- Closes the service opening of an outdoor drive body, behind which lie the fuses. One person on a ladder takes it off.
- Datum: the tilt axis, seen square on to the cover; x along the body, y up.
- Opening: 82 wide, from y -69 to -35, its upper edge cut back by an arc of radius 45 about the axis.
- Seat: a flat 117 wide, from y -89 to -11, its upper edge cut back for the arm's swing on a radius of 35 about the axis, with M3 threads at (±49, -66) and (±49, -20).
- Foam gasket round the opening: 2 thick, in a rebate 4.5 wide and 1.3 deep.
- An arm with a round end of radius 31 swings ±48° about the axis in the cover's own plane.
- Load: water jets (IP66) and the foam's push; no structural load.
- Sun, rain, 45 °C air. Yearly need: 50.

A flat lid on a flat seat needs no forming, so it is laser-cut from 2.5 mm 5052 sheet, tumbled and powder coated. The sheet bears on the seat metal to metal and squeezes the foam from 2 to 1.3 mm, so the screws can't crush it.

The outline is 110 x 60 with 5 mm corners. It covers the opening and takes the four screws outside the gasket, so their holes need no seal of their own. The swinging arm shares the cover's plane, so the upper edge is cut away on a radius of 39.5, which leaves 8.5 mm round the arm's end. The two ears beside this notch hold the upper screws. Plain 3.4 mm holes take button-head screws, with no countersinks to cut.

CAD program (build123d, mm):

```python
"""Side cover."""

import math
from build123d import *

CLEAR = {2: 2.4, 3: 3.4, 4: 4.5, 5: 5.5, 6: 6.6}  # clearance holes
TILT_Z = 117  # height of the tilt axis above the base's underside, from which COVER_Z counts too; the sketch has y = 0 at the axis
TILT_STOP = 48
COVER_T, COVER_HALF, COVER_Z, COVER_NOTCH = 2.5, 55, (43, 103), 39.5
COVER_SCREWS = [(s * 49, z - TILT_Z) for s in (-1, 1) for z in (51, 97)]


def polar(r, angle):
    return r * math.cos(math.radians(angle)), r * math.sin(math.radians(angle))


def mirrored(half):
    """The whole outline from its right half, which runs upward."""
    return [*half, *[(-x, y) for x, y in reversed(half)]]


def corners(face, inner):
    """The sharp corners of a face: those that point into it (inner), or out of it."""
    found = []
    for vertex in face.vertices():
        at = Vector(vertex)
        ways = [e.tangent_at(0) if (e.position_at(0) - at).length < 1e-4 else -e.tangent_at(1) for e in face.edges() if not e.is_closed and any((Vector(v) - at).length < 1e-4 for v in e.vertices())]
        if len(ways) == 2 and (middle := ways[0] + ways[1]).length > 0.05 and face.is_inside(at + middle.normalized() * 0.05) != inner:
            found.append(vertex)
    return found


def flat_piece(sketch, thickness):
    with BuildPart() as piece:
        extrude(sketch, amount=thickness, dir=(0, 0, 1))
    return piece.part


def arm_swing(r):
    """The room that a side arm sweeps: a round bottom with flanks at the stop angle."""
    touch, (rise, run) = polar(r, -TILT_STOP), polar(100, TILT_STOP)
    with BuildSketch() as room:
        Circle(r)
        Polygon(*mirrored([touch, (touch[0] + run, touch[1] + rise)]), align=None)
    return room.sketch


def notched(half, heights, notch, corner):
    """A rounded rectangle under the tilt axis, less the swing of the arm."""
    with BuildSketch() as outline:
        with Locations((0, heights[0] - TILT_Z)):
            Rectangle(2 * half, heights[1] - heights[0], align=(Align.CENTER, Align.MIN))
        add(arm_swing(notch), mode=Mode.SUBTRACT)
        fillet(corners(outline.face(), inner=False), corner)
    return outline.sketch


with BuildSketch() as outline:
    add(notched(COVER_HALF, COVER_Z, COVER_NOTCH, 5))
    with Locations(*COVER_SCREWS):
        Circle(CLEAR[3] / 2, mode=Mode.SUBTRACT)

result = flat_piece(outline.sketch, COVER_T)
```
